Two battery packs of 2.6 kg each ride on a metal floor in a drone, and need a soft bed.

- Datum: centre of the floor, which is 250 mm long, y toward the back. Side rails leave 130 mm of width.
- The packs are 61 × 236 mm, centred at x = ±33.5 mm, from y = -125.5 to 110.5 mm.
- A guide 6 mm wide stands on the centre line, from the front edge to y = 5 mm.
- Four screw heads, 5.7 mm across and 1.65 mm high, stand up at (±41, -28) and (±41, 8) mm. The packs must not rest on them.
- A thin slippery film will be stuck on top; its underside may lie at most 4 mm above the floor.
- Landings reach three times the weight. -20 to 50 °C. One per aircraft, 100 a year.

The bed has to spread 5.2 kg and keep four screw heads away from the packs. Foam sheet 3 mm thick stands 1.35 mm above the heads and stays under the 4 mm limit. Over some 28,000 mm² the packs' weight presses with less than 2 kPa at rest and under 6 kPa in a hard landing. The foam must be a closed-cell one that takes at least 10 kPa to squeeze by a quarter; it then still stands 0.6 mm above the heads. Soft upholstery foam can give by half in such a landing, and would let the packs down on them.

It is laser-cut from sheet, so the shape costs no tool, and it is held by adhesive tape. At 126 × 236 mm it lies under almost all of both packs and leaves 2 mm to each rail.

A slot 7 mm wide, open at the front, clears the guide by 0.5 mm a side and ends 1 mm behind it. One piece with a slot is quicker to place than two strips, because the guide locates it. Holes of 9 mm let the foam lie flat round the screw heads.

CAD program (OpenSCAD, mm):

```openscad
// Floor pad.

$fn = 96;

box_l = 250;
pack_front = -125.5;
floor_pad = [126, 236, 3];
guide_t = 6;
guide_l = 135;
bar_t = 9;
bar_pin_y = pack_front - bar_t / 2;
hanger_x = 41;
hanger_y = [-28, 8];
hanger_posts = [for (s = [-1, 1], y = hanger_y) [s * hanger_x, y]];

module rounded_rectangle(size, r) {
    offset(r = r)
        square([size[0] - 2 * r, size[1] - 2 * r], center = true);
}

module liner_sketch() {
    difference() {
        translate([0, (floor_pad[1] - box_l) / 2 + 1])
            rounded_rectangle([floor_pad[0], floor_pad[1]], 5);
        translate([-(guide_t + 1) / 2, bar_pin_y + guide_l + 1 - box_l])
            square([guide_t + 1, box_l]);
    }
}

module floor_pad_sketch() {
    difference() {
        liner_sketch();
        for (p = hanger_posts)
            translate(p)
                circle(r = 4.5);
    }
}

thickness = floor_pad[2];

linear_extrude(height = thickness)
    floor_pad_sketch();
```
